This part hangs a sprung wheel rocker from a robot's floor plate; 120 are needed a year. Take the rocker's pivot axis as datum.

The plate's underside is 43 mm above it, with four 5.5 mm holes at ±11 along the robot and ±7 across; M5 screws come down through them. The rocker is 20 mm thick and has a 1 mm bush flange on each face. Its flat top lies 28 above the axis, it runs on both ways lengthwise, and it swings 3.5 degrees each way. A 12 mm pin carries it; between its head and its circlip there are 40.1 mm.

Expect up to 500 N up or down when the robot is lifted or meets a bump.

A pin held on one side only would bend and let the wheel lean, so I make a fork. It is milled from a 6061 block, 36 mm long and 40 wide to suit the pin. A bolted pair of plates would be cheaper to cut, but the two bores would then depend on the assembly. Here both lugs are bored in one pass before the slot is cut, so they stay in line.

The slot is 22.6 mm wide: rocker and flanges take 22, and 0.3 stays on each side. That leaves lugs of 8.7 mm. The crown above the slot is 12 mm thick, enough for full M5 threads. Its underside is 31 above the axis. The rocker's top is at 28 and rises about 1 mm at the fork's ends as it swings, so it stays clear.

The lugs end in an 18 mm radius round the pin. At 500 N the pin presses on them with 500 / (12 x 17.4) = 2.4 MPa. The finish is anodised.

The model, in CadQuery:

```python
"""Rocker support. A fork under the base plate, drawn about the pivot: x runs along the robot, y up and z along the pin"""

import cadquery as cq

LEAD_IN = 0.5

BUSH_FLANGE = 1
BASE_Z = 128
ROCKER_T = 20
ROCKER_PIVOT, ROCKER_PIN = (-175, 85), 12  # the pivot's x and z in the robot; z, like BASE_Z, is measured from the floor
SUPPORT_L, SUPPORT_W, SUPPORT_TOP = 36, 40, 12
SUPPORT_SCREWS = [(x, z) for x in (-11, 11) for z in (-7, 7)]
ROCKER_GAP = ROCKER_T + 2 * BUSH_FLANGE + 0.6

top, half = BASE_Z - ROCKER_PIVOT[1], SUPPORT_L / 2

slot = (
    cq.Workplane("XY")
    .box(SUPPORT_L, half + top - SUPPORT_TOP, ROCKER_GAP, centered=(True, False, True))
    .translate((0, -half, 0))
)

support = (
    cq.Workplane("XY")
    .moveTo(half, top)
    .lineTo(-half, top)
    .lineTo(-half, 0)
    .threePointArc((0, -half), (half, 0))
    .close()
    .extrude(SUPPORT_W / 2, both=True)
    .cut(slot)
    .faces(">Z")
    .workplane(origin=(0, 0, 0))
    .hole(ROCKER_PIN)
    .faces("<Z or >Z")
    .edges(cq.selectors.RadiusNthSelector(0))
    .chamfer(LEAD_IN)
    .faces(">Y")
    .workplane(origin=(0, top, 0))
    .pushPoints(SUPPORT_SCREWS)
    .hole(5, SUPPORT_TOP)
)

result = support
```
